- Protects the polished tip of an LC connector in storage. Fingers pull it off and push it back on.
- Datum: the connector's nose face, on the axis; x runs back into the connector.
- Nose: 4.47 mm square with a bore of Ø3.1, ending on a shoulder at x = 3.0.
- Ferrule: Ø1.249, standing on the axis from that bore to x = -1.8. Its end face must not be touched.
- The ferrule is sprung and gives way under about 5 N.
- A second connector with its own cap sits 6.25 mm beside this one.
- The cap must hold by itself when the cord is handled. It needs to keep out dust, not water.
- 1,200,000 a year.

The cap should grip the ferrule's side and stay clear of its end. I mould it in soft TPE with a straight pull, and its inner ring strips off the core.

The plug part is 2.95 mm, tapering to 2.8, so it enters the 3.1 mm bore freely. It bottoms on the shoulder at 3.0 mm. That stop fixes the depth, and the blind bore then ends 1.1 mm in front of the tip.

The ring is 1.0 mm long and 1.05 mm in bore, 0.2 mm under the ferrule, with a taper on each side. The rest of the bore is 1.35 mm and clears the ferrule, and its mouth opens to 1.6 mm as a lead-in.

A head of 4.6 mm gives the fingers an edge and leaves 1.65 mm to the next cap.

CAD program (CadQuery, mm):

```python
"""Dust cap. Its origin is on the axis at the head's outer face, 4.1 mm in front of the connector's nose face; x runs back into the connector."""

import cadquery as cq

NOSE_DEPTH = 3.0
FERRULE_D = 1.249
GRIP = 0.2  # by which a soft bore is smaller than its seat
DUST_X, DUST_HEAD_D, DUST_HEAD_L, DUST_D, DUST_R = -4.1, 4.6, 0.8, 2.95, 0.25
DUST_L = NOSE_DEPTH - DUST_X
DUST_END_D, DUST_FLOOR, DUST_BORE, DUST_MOUTH = 2.8, 1.2, 1.35, 1.6
RING_X, RING_L, RING_LEAD = 3.6, 1.0, 0.5


def turned(*points):
    """A round solid from its half section, as (x, diameter)."""
    return (
        cq.Workplane("XY")
        .polyline([(x, d / 2) for x, d in points])
        .close()
        .revolve(360, (0, 0, 0), (1, 0, 0))
    )


# A soft ring in its bore grips the ferrule, and it bottoms in the nose bore, so that nothing touches the tip
ring = FERRULE_D - GRIP
cap = turned((0, 0), (DUST_L, 0), (DUST_L, DUST_END_D), (DUST_HEAD_L, DUST_D), (DUST_HEAD_L, DUST_HEAD_D), (0, DUST_HEAD_D))
cap = cap.cut(
    turned((DUST_FLOOR, 0), (DUST_L, 0), (DUST_L, DUST_MOUTH), (RING_X + RING_L + RING_LEAD, DUST_BORE), (RING_X + RING_L, ring),
           (RING_X, ring), (RING_X - RING_LEAD, DUST_BORE), (DUST_FLOOR, DUST_BORE))
)
cap = cap.edges("%CIRCLE").filter(lambda e: e.radius() > DUST_D / 2 - 0.01).fillet(DUST_R)

result = cap
```
